- Where it sits: in the round dish in the middle of a centrifuge's clear plastic lid. It covers the dish's floor and closes the hole there.
- Datum: centre of the dish's floor. The floor is flat to a radius of 41.7 mm, then rises to a ridge 10.8 mm high. The part must not stand above that ridge.
- The lid is 6 mm thick and has a 3.4 mm hole at the centre, which can be reached from below.
- Nothing may show from above that holds the part.
- It is wiped with water and 70% ethanol, and hands rest on it. Room temperature is 10 to 40 °C.
- 3,000 a year.

A visible cover with a hidden fixing suits injection moulding, here in black ABS. The cap is 80 mm across, so it lies within the flat floor, and 10 mm high, 0.8 mm below the ridge. Its top falls 1.5 mm towards the edge, so liquid runs off.

It is hollow, with walls of 2.2 to 2.3 mm that cool evenly. A central boss has a blind hole 8 mm deep, tapering from 2.4 to 2.2 mm. A 2.9 × 13 tapping screw from below passes through the 6 mm lid and bites 7 mm into it. The boss narrows from 6.2 mm at the roof to 5.8 mm at its free end, so that it slips out of the mould's core. With the taper the other way round, it would be undercut by 0.2 mm all round and hold the cap on the core.

Two crossed ribs, 1.2 mm thick at the roof and 1.0 mm at their free edge, stiffen the roof under a hand and are thin enough not to leave sink marks. They stop 1 mm above the lid, so only rim and boss touch it and the cap does not rock. The outer wall leans in by 0.4 mm for release.

The model, in build123d:

```python
"""Lid cap."""

from build123d import *

CAP_D, CAP_H = 80, 10
CUT = Mode.SUBTRACT


def outline(corners):
    """A face from corners (x, y) or (x, y, radius)."""
    with BuildSketch() as sketch:
        Polygon(*[c[:2] for c in corners], align=None)
        for x, y, radius in (c for c in corners if len(c) > 2 and c[2]):
            fillet(sketch.vertices().sort_by_distance((x, y, 0))[0], radius)
    return sketch.sketch


def turned(corners):
    """A solid about z from corners (r, z) or (r, z, radius)."""
    with BuildPart() as body:
        with BuildSketch(Plane.XZ):
            add(outline(corners))
        revolve(axis=Axis.Z)
    return body.part


r = CAP_D / 2
with BuildPart() as room:
    add(turned([(r - 2.2, 0), (r - 2.5, CAP_H - 3.7, 2.8), (3.1, CAP_H - 2.3), (2.9, 0)]))  # the boss narrows toward its free end, for release
    with BuildSketch(Plane.XY.offset(CAP_H)):  # ribs
        Rectangle(CAP_D, 1.3)
        Rectangle(1.3, CAP_D)
    extrude(amount=1 - CAP_H, taper=1, mode=CUT)
with BuildPart() as cap:
    add(turned([(0, CAP_H), (r - 0.4, CAP_H - 1.5, 5), (r, 0), (1.2, 0), (1.1, 8), (0, 8)]))
    add(room.part, mode=CUT)

result = cap.part
```
